Please design the short beam that carries a pipe upright on our trolley. It spans between two cross beams whose facing sides are 545 mm apart. Let y run from the first of them, x from the beam's mid-plane and z from the frame's underside. The frame's top, with a 2 mm deck on it, is at z = 160.

The upright's foot is held through the deck by four M8 screws at x = ±20, y = 218 and 342. A snagged hose can put 280 N·m on that foot, in any direction.

Ballast blocks stand on both sides, at x = −45 and x = 45. The right-hand ones are held by two M12 × 220 socket screws along x, at y = 206.5 and 333.5, z = 67.4. Their 18 mm heads face the beam, and the screws must go in from its left, before the left-hand ballast is fitted. Twelve a year.

Only 90 mm is free between the ballast blocks, and the top has to meet the deck at 160. A 160 × 80 × 8 hollow section in S235 fits with 5 mm to spare on each side. It is sawn 545 long and welded between the cross beams.

The long ballast screws can't get round the beam, so they go through it. Both side walls have two 24 mm holes in line with them, which pass the 18 mm heads and a key. They also leave room for the heads, which stand taller than the 5 mm gap.

The upright's screws go into four M8 threads in the top wall, tapped after welding. Across the narrow spacing, 280 N·m makes 280 / 0.04 / 2 = 3.5 kN per screw, which M8 carries in 8 mm of steel.

The model, in CadQuery:

```python
"""Bearer. The first cross beam's facing side is at y = 170 here, so each y is 170 more than in the brief; x and z are the same."""

import cadquery as cq


def grid(us, vs):
    return [(u, v) for u in us for v in vs]


def pair(half, middle=0):
    return middle - half, middle + half


WHEEL_D = 200
AXLE_Z = WHEEL_D / 2
PILLOW_H = 47.6
PILLOW_HOLES = 127
PAD_T = 20
RHS_W, RHS_H, RHS_WALL, RHS_R = 80, 160, 8, 12
FRAME_Z = AXLE_Z + PILLOW_H + PAD_T
COLUMN_MEMBER_Y = pair(130)
CABINET_MEMBER_Y = (-985, -555)
CROSS_Y = (*CABINET_MEMBER_Y, *COLUMN_MEMBER_Y, 755)
BEARER_Y = (CROSS_Y[-2] + RHS_W / 2, CROSS_Y[-1] - RHS_W / 2)
WEIGHT_Z = 235
INNER_WEIGHT_Y = 440
WEIGHT_ACCESS = 24
UPRIGHT_SPOT = (720, 450)
UPRIGHT_SPOTS = grid(pair(20), pair(62))


def rounded_bar(width, height, r, span):
    """A bar along y, centred on the tube's axis."""
    return (
        cq.Workplane("XZ", origin=(0, span[1], RHS_H / 2))
        .rect(width, height)
        .extrude(span[1] - span[0])
        .edges("|Y")
        .fillet(r)
    )


def frame_tube(span):
    bore = rounded_bar(RHS_W - 2 * RHS_WALL, RHS_H - 2 * RHS_WALL, RHS_R - RHS_WALL, span)
    return rounded_bar(RHS_W, RHS_H, RHS_R, span).cut(bore)


upright_holes = (
    cq.Workplane("XY", origin=(0, UPRIGHT_SPOT[1], RHS_H))
    .pushPoints(UPRIGHT_SPOTS)
    .circle(8 / 2)
    .extrude(-RHS_WALL)
)

# the counterweights' screws go in through these
weight_holes = (
    cq.Workplane("YZ")
    .pushPoints(grid(pair(PILLOW_HOLES / 2, INNER_WEIGHT_Y), [WEIGHT_Z - FRAME_Z]))
    .circle(WEIGHT_ACCESS / 2)
    .extrude(RHS_W, both=True)
)

result = frame_tube(BEARER_Y).cut(upright_holes).cut(weight_holes)
```
